Four of these per robot, 1,200 a year, hold the upper edges of the body's plastic covers to an aluminium deck.

Take the deck's upper face as zero. The cover's inside wall passes 9 mm outside the deck's edge and leans inward 5° toward the top. An M5 thread waits in the deck, 41 mm in from that wall. The part stays on the cover, which may show no screws there, and the cover must be able to shift about 1 mm any way before the screw is tightened, to set the seams.

Allow for 100 N of outward pull at each. Above the deck there are 10 mm free, below it 50. The covers come off for repairs, so the screw will be used many times.

An angle does the whole job: one leg on the deck, the other down the cover's wall. It is laser-cut from 2 mm 5052 and bent once, which needs no tool of its own.

No screw may show, so one leg is glued to the wall. It is 30 by 30 and hangs down through the 9 mm gap beside the deck. It leans 5° with the wall, so the glue line stays even. The upper leg is 50 long and lies on the deck.

Its hole is 7.5 mm for an M5 screw, which gives 1.25 mm of float each way. A flanged head, 11.8 across, covers it.

A 100 N pull acts at about the middle of the glued flat, 16 mm below the upper leg. 1,600 N mm on a section of 30 × 2²/6 = 20 mm³ gives 80 MPa at the bend, well within this alloy.

The part in CadQuery (millimetres):

```python
"""Cover cleat. z = 0 is the upper leg's top face, 2 above the deck's; x runs inward from the cover's wall."""

import math
import cadquery as cq

LOWER = {"z": 293, "rear": (308, 7.5), "front": (303, 5), "side": (281, 5)}
THIN = 2
CLEAT_W = 30
CLEAT_LEG = 50
CLEAT_HOLE = 41
CLEAT_BOND = 30
FLOAT = 2.5      # the cleats are bonded on a jig that copies the frame; the hole is this much wider than the screw, to set the seams


def slope(degrees):
    return math.tan(math.radians(degrees))


lean = LOWER["side"][1]
foot = -CLEAT_BOND * slope(lean)
inside = THIN * slope((90 - lean) / 2)

cleat = (
    cq.Workplane("XZ")
    .polyline([
        (CLEAT_LEG, 0),
        (0, 0),
        (foot, -CLEAT_BOND),
        (foot + THIN * math.cos(math.radians(lean)), -CLEAT_BOND - THIN * math.sin(math.radians(lean))),
        (inside, -THIN),
        (CLEAT_LEG, -THIN),
    ])
    .close()
    .extrude(CLEAT_W / 2, both=True)
)

# bends have an inside radius of THIN
cleat = cleat.edges("|Y").edges(cq.selectors.NearestToPointSelector((inside, 0, -THIN))).fillet(THIN)
cleat = cleat.edges("|Y").edges(cq.selectors.NearestToPointSelector((0, 0, 0))).fillet(2 * THIN)

cleat = cleat.faces(">Z").workplane(origin=(CLEAT_HOLE, 0, 0)).hole(5 + FLOAT)

result = cleat
```
